A rubber lip seals the gap between two links of a robot arm. It can't run on the rough cast housing, so it needs a running face of its own.

- Datum: the joint's axis and the plane that the lip touches.
- The housing's turned end lies 1.5 mm behind that plane, between Ø183 and Ø194. Behind it a Ø194 nose runs on for 1.8 mm to a shoulder.
- The lip presses lightly near Ø195.
- In front, 0.5 mm from the plane, a clamp's side face covers everything inside Ø187.
- The running face must hold its height within 0.05 mm.
- Speed is up to 120°/s in both directions, without lubrication, in water spray from 0 to 50 °C.
- It is fitted by hand before the joint is closed.
- Yearly need: 2,000.

Dry rubber needs a slippery partner, and PTFE is that without grease. It is too soft to hold a thread and hard to bond, so the ring is simply trapped.

A 1.5 mm thick washer, Ø183 to Ø198.2, fills the space between housing and lip. Its inner edge reaches 2 mm under the clamp's side face, so it can't drop out once the joint is closed. The lip's own pressure keeps it seated on the housing.

A short skirt round the outside centres it on the nose with 0.6 mm of radial play: it is Ø195.2 inside and Ø198.2 outside. PTFE grows with heat far more than aluminium, and a tight skirt would grip in the cold. From 25 to 0 °C PTFE shrinks by about 0.5%, most of it near 19 °C where its crystals change, and aluminium by 0.06%. On the nose's 97 mm radius that takes 0.43 mm. A play of 0.2 mm would be 0.23 mm too small; 0.6 mm leaves 0.17 mm for the turning of ring and nose. The skirt ends 0.3 mm before the shoulder, so the washer always seats first.

I have it turned from sintered tube and parted off. Turning holds the thickness to ±0.05 mm, and tube wastes little of a costly material.

CAD program (build123d, mm):

```python
"""Large slide ring."""

from math import acos, hypot, tan
from types import SimpleNamespace as Sizes
from build123d import *

LEAD_IN, BREAK = 0.5, 0.3
SLIDE_RING_T = 1.5
SLIDE_RING_W = 6.5
SLIDE_RING_PLAY = 0.6  # on the radius: from 25 to 0 °C the PTFE shrinks by 0.43 more than the nose
NOSE_STEP = 1
LARGE = Sizes(name="Large", r=98, rim=82, neck=76, bore=71, throat=66, web=7, tip=1.8, lip=4.5, half=11.5, screw=6, grip=22, length=35, floor=1)


def traced(outline):
    """A closed outline of (x, y) or (x, y, corner) as (x, y, radius of the arc that ends there, + if it turns left). A corner over 0 is a chamfer, under 0 a radius."""
    nodes = []
    for before, here, after in zip(outline[-1:] + outline[:-1], outline, outline[1:] + outline[:1]):
        p = Vector(*here[:2])
        if len(here) == 2:
            nodes.append((p.X, p.Y, 0))
            continue
        back, on = (Vector(*before[:2]) - p).normalized(), (Vector(*after[:2]) - p).normalized()
        radius = max(-here[2], 0)
        leg = radius / tan(acos(back.dot(on)) / 2) if radius else here[2]
        a, b = p + back * leg, p + on * leg
        nodes += [(a.X, a.Y, 0), (b.X, b.Y, radius if on.cross(back).Z > 0 else -radius)]
    return nodes


def drawn(outline, plane=Plane.XZ):
    """The sketch of an outline; on XZ it is the half section of a round piece."""
    nodes = traced(outline)
    with BuildSketch(plane) as sketch:
        with BuildLine():
            for a, b in zip(nodes[-1:] + nodes[:-1], nodes):
                if b[2]:
                    RadiusArc(a[:2], b[:2], -b[2])
                elif hypot(a[0] - b[0], a[1] - b[1]) > 1e-6:
                    Line(a[:2], b[:2])
        make_face()
    return sketch.sketch


def slide_ring_outline(c):
    """Its skirt centres it on the housing's nose, the rubber lip presses it to the housing's turned end, and the clamp shuts it in."""
    bore, skirt = c.r - SLIDE_RING_W, c.r - NOSE_STEP + SLIDE_RING_PLAY
    return [(bore, 0), (skirt + SLIDE_RING_T, 0), (skirt + SLIDE_RING_T, 2 * SLIDE_RING_T, LEAD_IN), (skirt, 2 * SLIDE_RING_T, BREAK), (skirt, SLIDE_RING_T), (bore, SLIDE_RING_T)]


c = LARGE

with BuildPart() as slide:
    revolve(drawn(slide_ring_outline(c)), Axis.Z)

result = slide.part
```
